- A robot joint has a gap between its turning flange and its fixed housing. This ring bridges the gap, carries a rubber sealing ring, and is the only piece that may rub.
- Datum: the joint's axis, and the flange's inner face at z = 0. The flange is of aluminium, 75 mm across.
- The housing's mouth is at z = 5 mm, 75 mm across, with a step 72.64 mm across and 1.5 mm deep.
- Screw heads in the gap reach out to 69.4 mm across.
- The rubber ring is 4.7 mm wide and 71.7 mm inside when free. It should be squeezed by about 0.5 mm against the mouth, and it pushes toward the flange.
- Goes on last, when both sides are already joined, and comes off for service.
- Up to 180°/s, no lubrication, dust and splashes.
- 4,500 a year.

Running dry against aluminium with little drag points to PTFE. At 180°/s the rim moves at only 0.12 m/s.

The ring is a thin sleeve with a lip. The sleeve is 70 mm inside, 0.3 mm clear of the screw heads on the radius, and 72.6 mm outside, which centres it in the housing's step. It is 6 mm long, so it enters the step by 1 mm and keeps 0.5 mm of room behind it. It can follow the flange as the lip wears.

The lip is 0.8 mm thick and 74.8 mm across. It rubs on the flange, and with the housing's mouth it forms a 4.2 mm groove that squeezes the rubber ring by 0.5 mm.

A 0.4 mm slit lets the ring open round the finished joint; the rubber draws it shut. It is turned from tube, parted off and then slit.

The part in CadQuery (millimetres):

```python
"""Small slide ring, drawn at its height in the joint: the flange's inner face, the brief's z = 0, lies here at z = -46.15."""

import cadquery as cq

WRIST_STEP = 94.65  # from one wrist joint's centre to the next
SLIDE_RING, SLIDE_LIP, SLIDE_SLIT, FLAT_RING = 1.3, 0.8, 0.4, 1.2
SLIDE_SEAT, SLIDE_FLOAT = 1.5, 0.5  # the step in the housing's mouth that centres the slide ring, and the room behind the ring

r, out, seam = 37.5, WRIST_STEP - 46, 7.5
flange_rim = 2.5
end = seam - out  # the housing's mouth


def slide_ring_profile():
    """Its plain end is wound into the step in the housing's mouth; its lip and that mouth are the walls of the flat ring's groove."""
    low, high, seat = flange_rim - out, end + SLIDE_SEAT - SLIDE_FLOAT, r - FLAT_RING
    chamfer = 0.3
    return [
        (seat - SLIDE_RING, low),
        (r - 0.1, low),
        (r - 0.1, low + SLIDE_LIP),
        (seat, low + SLIDE_LIP),
        (seat, high - chamfer),
        (seat - chamfer, high),
        (seat - SLIDE_RING, high),
    ]


slit = cq.Workplane("XY", origin=(r, 0, end)).box(10, SLIDE_SLIT, 2 * seam)

ring = (
    cq.Workplane("XZ")
    .polyline(slide_ring_profile())
    .close()
    .revolve(360, (0, 0), (0, 1))
    .cut(slit)
)

result = ring
```
